Three identical crankshafts move a shaker's platform round a 4 mm circle at up to 800 rpm. One is driven; all must interchange. Datum: z = 0 is the top of the lower bearings, on their axis.

- Below z = 0: two stacked bearings, bore 8, each 7 mm wide, inner ring 12.5 mm outside.
- From z = 18: one such bearing, its axis 2 mm toward −y. It must lift off by hand.
- M4 screws with 12 mm washers clamp the inner rings at both ends.
- On the driven shaft, a wheel with a 16 mm bore is pressed on from z = 4 to 14, with a 5 × 5 × 10 key toward +x.
- Fixed washers reach in to radius 10 up to z = 0.9; screw heads to radius 11.6 up to z = 2.6.
- Washers under the platform reach in to radius 10 from the offset bearing's axis, down to z = 17.1; their screw heads to radius 11.6, down to z = 15.4.
- Load: 0.18 N m, or 90 N on the offset bearing.
- Throws alike within 0.02 mm.
- 9,000 a year.

Interchangeable shafts mean that the two idlers carry an unused keyway, which is simpler than keeping two kinds. I turn them from C45, hold the pin in offset jaws, mill the keyway and grind the fits.

Journals and pin are 7.99 mm, so the inner rings slide on and the screws clamp them. Both ends stop 0.4 mm short of the ring faces; otherwise the washers would clamp the shaft instead of the ring. The shoulders are 11 mm across and touch only the inner rings.

A 19.5 mm collar starts at z = 2, clear over the fixed washers and inside the screw heads, and gives the wheel its seat at z = 4. The wheel seat is 16.03 mm for the press fit. Grooves 1 mm wide and 0.25 mm deep let the grinding wheel run out. In the groove at the lower shoulder, 90 N × 21.5 mm / 41 mm³ gives 47 MPa.

The part in FreeCAD (millimetres):

```python
"""Eccentric shaft. z = 0 is the shoulder on the lower bearings; the pin stands toward -y"""

from math import radians, tan

import FreeCAD as App
import Part
from FreeCAD import Vector

THROW = 2
BEARING_BORE = 8
BEARING_W = 7
JOURNAL_D = BEARING_BORE - 0.01  # the offset bearing lifts off by hand
PIN_Z = 18
SHAFT_D, SHAFT_STEP_D, SHAFT_COLLAR_D, SHAFT_SHORT = 16, 11, 19.5, 0.4
WHEEL_SEAT_D = SHAFT_D + 0.03  # H7/p6: the flywheel is pressed over its key onto the collar
KEY_W, KEY_L, KEY_Z, KEYWAY = 5, 10, 9.5, (5, 10.3)  # DIN 6885 A; floors in shaft and hub, from the axis
RELIEF, LEAD_IN = (1, 0.25), 0.4
SHAFT_COLLAR, SHAFT_BODY_Z, SHAFT_ENDS_Z = (2, 4), PIN_Z - 2, (SHAFT_SHORT - 2 * BEARING_W, PIN_Z + BEARING_W - SHAFT_SHORT)
THREAD_DEPTH = 8.5  # blind M4 holes


def lean(height, angle):
    return height * tan(radians(angle))


TAP_DRILL, TAP_RUNOUT = {3: 2.5, 4: 3.3, 8: 6.8}, {3: 0.9, 4: 1.2}


def tapped_hole(d, depth):
    """A blind thread down from z = 0, with its pilot hole and drill point."""
    r, floor = TAP_DRILL[d] / 2, -depth - TAP_RUNOUT[d]
    points = [(0, 0), (0, floor - lean(r, 20)), (r, floor), (r, -depth), (d / 2, -depth), (d / 2, 0), (0, 0)]
    profile = Part.Face(Part.makePolygon([Vector(x, 0, z) for x, z in points]))
    return profile.revolve(Vector(0, 0, 0), Vector(0, 0, 1), 360)


def make_key():
    """It lies as in the shaft, along z."""
    r, z = KEY_W / 2, (KEY_L - KEY_W) / 2
    outline = Part.Wire([
        Part.LineSegment(Vector(0, r, -z), Vector(0, r, z)).toShape(),
        Part.Arc(Vector(0, r, z), Vector(0, 0, z + r), Vector(0, -r, z)).toShape(),
        Part.LineSegment(Vector(0, -r, z), Vector(0, -r, -z)).toShape(),
        Part.Arc(Vector(0, -r, -z), Vector(0, 0, -z - r), Vector(0, r, -z)).toShape(),
    ])
    return Part.Face(outline).extrude(Vector(KEY_W, 0, 0))


low, high = SHAFT_ENDS_Z
collar = Part.makeCylinder(SHAFT_COLLAR_D / 2, SHAFT_COLLAR[1] - SHAFT_COLLAR[0], Vector(0, 0, SHAFT_COLLAR[0]))
relief = Part.makeCylinder(WHEEL_SEAT_D / 2 - RELIEF[1], RELIEF[0], Vector(0, 0, SHAFT_COLLAR[1]))
seat_z = SHAFT_COLLAR[1] + RELIEF[0]
seat = Part.makeCylinder(WHEEL_SEAT_D / 2, SHAFT_BODY_Z - seat_z, Vector(0, 0, seat_z))
seat = seat.makeChamfer(LEAD_IN, [e for e in seat.Edges if e.CenterOfMass.z > SHAFT_BODY_Z - 0.01])

parts = [relief, seat]
for shoulder, out, step, length in (
    (Vector(0, 0, 0), Vector(0, 0, -1), SHAFT_COLLAR[0], -low),
    (Vector(0, -THROW, PIN_Z), Vector(0, 0, 1), PIN_Z - SHAFT_BODY_Z, high - PIN_Z),
):
    parts += [
        Part.makeCylinder(SHAFT_STEP_D / 2, step, shoulder, out * -1),
        Part.makeCylinder(JOURNAL_D / 2 - RELIEF[1], RELIEF[0], shoulder, out),
        Part.makeCylinder(JOURNAL_D / 2, length - RELIEF[0], shoulder + out * RELIEF[0], out),
    ]
shaft = collar.multiFuse(parts).removeSplitter()
ends = [e for e in shaft.Edges if e.CenterOfMass.z < low + 0.01 or e.CenterOfMass.z > high - 0.01]
shaft = shaft.makeChamfer(LEAD_IN, ends)

shaft = shaft.cut(make_key().translated(Vector(KEYWAY[0], 0, KEY_Z)))
hole = tapped_hole(4, THREAD_DEPTH)
shaft = shaft.cut(hole.translated(Vector(0, -THROW, high)))
shaft = shaft.cut(hole.rotated(Vector(0, 0, 0), Vector(1, 0, 0), 180).translated(Vector(0, 0, low)))

result = shaft
Part.show(result)
```
